In an air dryer a 28 mm copper riser stands free beside the coil's sheet-metal casing. Without a hold near its upper end it sways in transport and shakes in service. This part ties it to the casing.

Datum: the casing's flat rear face, and on it the casing's vertical side edge.
- The riser's axis runs vertically, 52 mm forward of the rear face and 22 mm outboard of the edge.
- It is held by a bought rubber-lined clip, 12 mm wide, whose flat foot lies 16 mm from the pipe's axis. The clip's 4.2 tapping screw sits 26 mm rearward of that axis.
- The casing offers two 4.2 tapping screws, 8 mm inboard of the edge and 24 mm apart vertically.
- Sideways load from the pipe: 15 N.
- Dry interior, up to 60 °C. 1200 a year.

The screws are on the casing's rear face and the clip needs a face at right angles to it, so the part is a plain angle: one laser-cut blank of 1.2 mm galvanised sheet with one fold.

The foot is 24 mm wide and has two 4.5 mm holes. The arm is 64 mm long, runs forward past the casing's edge, and ends about 11 mm beyond the pipe's axis, so the clip lies fully on it. Its outer face is 6 mm outboard of the edge, which is where the clip's 16 mm puts it. A 3.2 mm pilot takes the clip's screw 26 mm forward of the casing.

The height of 40 mm spans both screws and sets the strength. 15 N at 52 mm is 780 N mm. Across the two screw holes 31 mm of the foot remain; 31 × 1.2² / 6 = 7.4 mm³ sees 105 MPa, under half the sheet's tensile strength.

CAD program (CadQuery, mm):

```python
"""Pipe stay. An angle on the back of the coil's casing. Its origin lies in the plane of the arm's outer face, 6 mm outboard of the casing's edge, on the casing's rear face (the shroud), midway between the two screws. +X points inboard, +Y rearward."""

import cadquery as cq

FRAME_SHEET = 1.2  # sheet of the pipe stay
M4_HOLE = 4.5
TAPPING_PILOT = 3.2
ROW_PITCH = 21.65
ROWS = 3
ROW_Y = [-186 + row * ROW_PITCH for row in range(ROWS)]
SHROUD_Y = -84
SHROUD_SCREW_X = 166
AIR_PIPE_D = 28
CROSS_PIPE_X = -196
STAY_Z, STAY, STAY_SCREW_PITCH = 680, (24, 64, 40), 24  # the angle to which the riser is clipped
CYCLONE_OFFSET = 30
CYCLONE_OUT_OFFSET = 20
CYCLONE_Y = ROW_Y[0] + CYCLONE_OFFSET
CLIP_BAND = 0.5
CLIP_LINING = 1.5
CLIP_REACH = 12
CLIP_WALL = CLIP_BAND + CLIP_LINING
SIDES = (1, -1)


def clip_reach(d):
    """From the axis of a tube to the screw of its clip."""
    return d / 2 + CLIP_REACH


STAY_FIXINGS = [(-SHROUD_SCREW_X, STAY_Z + s * STAY_SCREW_PITCH / 2) for s in SIDES]
CROSS_PIPE_Y = CYCLONE_Y + CYCLONE_OUT_OFFSET
STAY_X = CROSS_PIPE_X + AIR_PIPE_D / 2 + CLIP_WALL


t, (foot, arm, high) = FRAME_SHEET, STAY

# The angle, bent with one thickness inside
angle = (
    cq.Workplane("XY")
    .polyline([(0, t), (foot, t), (foot, 0), (t, 0), (t, t - arm), (0, t - arm)])
    .close()
    .extrude(high / 2, both=True)
)
angle = angle.edges(cq.selectors.NearestToPointSelector((t, 0, 0))).fillet(t)
angle = angle.edges(cq.selectors.NearestToPointSelector((0, t, 0))).fillet(2 * t)

# Screw holes in the foot, on the shroud
fixings = (
    cq.Workplane("XZ")
    .pushPoints([(x - STAY_X, z - STAY_Z) for x, z in STAY_FIXINGS])
    .circle(M4_HOLE / 2)
    .extrude(-t)
)

# Pilot for the screw of the riser's clip
pilot = (
    cq.Workplane("YZ")
    .center(CROSS_PIPE_Y + clip_reach(AIR_PIPE_D) - SHROUD_Y, 0)
    .circle(TAPPING_PILOT / 2)
    .extrude(t)
)

result = angle.cut(fixings).cut(pilot)
```
